In an outrunner motor this part surrounds the magnets, closes their magnetic circuit and ties them to the rotor's cap. With zero at the height of the arm's axis, 42 magnets form a ring 85.75 mm across from 9 to 29 mm up, weighing 68 g. The cap's spigot, also 85.75 mm, reaches down from 33 to 30.5 mm, under a rim 89 mm across. Below, the fixed base ends at 3 mm. The gap field is about 0.8 T and the rotor reaches 4,400 rpm, in the open and often wet. Output is 4,000 a year.

The magnets' return path calls for iron, so aluminium is out. Mild steel S235 carries flux well and is cheap.

The wall follows from the field. A pole is 6.4 mm wide at the bore, and half of its flux turns each way: 0.8 T x 3.2 / 1.6 = 1.6 T in a 1.6 mm wall, short of saturation. Spinning adds only about 5 MPa.

That wall puts the outside at 89 mm, flush with the cap. The bore is 85.8 mm, which leaves a thin bond line round magnets and spigot and centres both on one surface. Turned from tube in one chucking, inside and outside run true to each other.

The ring runs from 4.5 to 33 mm. It covers the magnets with iron to spare at both ends and keeps 1.5 mm off the base. Its top edges have 0.3 mm chamfers to lead the cap in. Paint keeps off rust outside. The bore is masked, since a coat of some 0.05 mm would not fit the gap of 0.025 mm a side round magnets and spigot; there epoxy glue, spread over the whole bore, seals the steel.

The model, in FreeCAD:

```python
"""Rotor yoke."""

import FreeCAD as App
import Part
from FreeCAD import Vector

STATOR_D = 81
AIR_GAP, MAGNET_T = 0.4, 2
YOKE_BORE = STATOR_D + 2 * (AIR_GAP + MAGNET_T)
BELL_D = 89
YOKE_FROM = 4.5
YOKE_TO = 33

base = Vector(0, 0, YOKE_FROM)
height = YOKE_TO - YOKE_FROM

yoke = Part.makeCylinder(BELL_D / 2, height, base)
yoke = yoke.cut(Part.makeCylinder(YOKE_BORE / 2, height, base))

top_edges = [e for e in yoke.Edges if e.CenterOfMass.z > YOKE_TO - 0.01]
yoke = yoke.makeChamfer(0.3, top_edges)

result = yoke
Part.show(result)
```
